- Job: the left one of a pair of flush cupboard doors under a vanity basin, in traditional painted style.
- Datum: left edge of the opening at mid-height, front face; x right, y back, z up.
- Opening: 525 mm wide, 507 mm high. The right door matches this one. Gaps stay between 1 and 4 mm after painting.
- Two concealed hinges at z = ±163.5: cups 35 mm across and 11.5 mm deep, centred at x = 23.5. Their 3.5 x 16 screws are at x = 29.5, 24 mm above and below, through a 2 mm flange.
- A bow pull with two M4 screws at 76 mm centres goes near the free edge.
- The hinges suit a door 18 mm thick.
- Steam and splashes; 4,000 a year.

A framed door would need five pieces and four joints, and paint can crack at joints that move. One slab of moisture-resistant MDF, routed on both faces, gives the same look. It is 259 x 503 mm, which leaves 2 mm round the frame and 3 mm between the doors.

The panel effect is a recess 7 mm deep with a bevel at 30 degrees to the face. Its 50 mm border is set by the hinges: the cups reach 39 mm in from the edge, so they lie under full thickness. Their 12 mm bores leave 6 mm of board in front. Under the full recess they would break through.

The pull's two 4.5 mm holes are also in the border, 28 mm from the free edge and above mid-height. The edges round both faces are rounded to 1.5 mm, because paint runs thin on a sharp edge.

The model, in OpenSCAD:

```openscad
// Left door. Here x = 0 is the middle of its width, 131.5 mm to the right of the brief's datum.

$fn = 96;

W = 1520;
T = 18;
// drawer openings: count, height, width
DRAWERS = 4;
OPENING = 157;
BAY = 264;
STILE_W = 85;
PITCH = OPENING + T;
RAIL_L = W - 2 * STILE_W;
CUPBOARD_W = (RAIL_L - BAY) / 2 - T;
CUPBOARD_H = (DRAWERS - 1) * PITCH - T;
FITTING_SCREW = [3.5, 16];
PILOT = [[3, 2], [3.5, 2.5], [4, 2.8]];
GAP = 2;
MEETING_GAP = 3;
DOOR_W = (CUPBOARD_W - MEETING_GAP) / 2 - GAP;
DOOR_H = CUPBOARD_H - 2 * GAP;
DOOR_MARGIN = 50;
RECESS = 7;
BEVEL = 30;
EASE = 1.5; // radius on the fronts' edges
CUP_D = 35;
CUP_DEPTH = 12;
CUP_X = 21.5;
CUP_SCREW_X = 27.5;
CUP_SCREWS = [-24, 24];
HINGE_T = 2;
HINGE_Z = [DOOR_H / 2 - 88, 88 - DOOR_H / 2];
M4_CLEAR = 4.5;
PULL_CENTRES = 76;
PULL_X = DOOR_W - 28;
PULL_Z = DOOR_H / 2 - 158;
SIDES = [-1, 1];
eps = 0.01;

// Cross-section of a slab, face at y = 0, with eased corners.
module eased_section(width) {
    offset(r = EASE)
        offset(delta = -EASE)
            translate([-width / 2, 0])
                square([width, T]);
}

// Recess with bevelled sides; width and height are those of its mouth at y = 0.
module bevelled_recess(width, height) {
    mouth = [width, height] + 2 * eps / tan(BEVEL) * [1, 1];
    bed = [width, height] - 2 * RECESS / tan(BEVEL) * [1, 1];
    translate([0, -eps, 0])
        rotate([-90, 0, 0])
            linear_extrude(height = RECESS + eps, scale = [bed[0] / mouth[0], bed[1] / mouth[1]])
                square(mouth, center = true);
}

// An MDF slab, face at y = 0, with eased edges and a bevelled recess.
module panel(width, height, margin) {
    difference() {
        intersection() {
            linear_extrude(height = height + 2 * eps, center = true)
                eased_section(width);
            rotate([0, 90, 0])
                linear_extrude(height = width + 2 * eps, center = true)
                    eased_section(height);
        }
        bevelled_recess(width - 2 * margin, height - 2 * margin);
    }
}

// Hole drilled from the back; x is measured from the door's left edge.
module back_hole(x, z, d, depth) {
    translate([x - DOOR_W / 2, T - depth, z])
        rotate([-90, 0, 0])
            cylinder(d = d, h = depth + eps);
}

module door() {
    difference() {
        panel(DOOR_W, DOOR_H, DOOR_MARGIN);

        for (h = HINGE_Z) {
            back_hole(CUP_X, h, CUP_D, CUP_DEPTH);
            for (z = CUP_SCREWS)
                back_hole(CUP_SCREW_X, h + z, lookup(FITTING_SCREW[0], PILOT), FITTING_SCREW[1] - HINGE_T);
        }

        for (s = SIDES)
            back_hole(PULL_X, PULL_Z + s * PULL_CENTRES / 2, M4_CLEAR, T + eps);
    }
}

door();
```
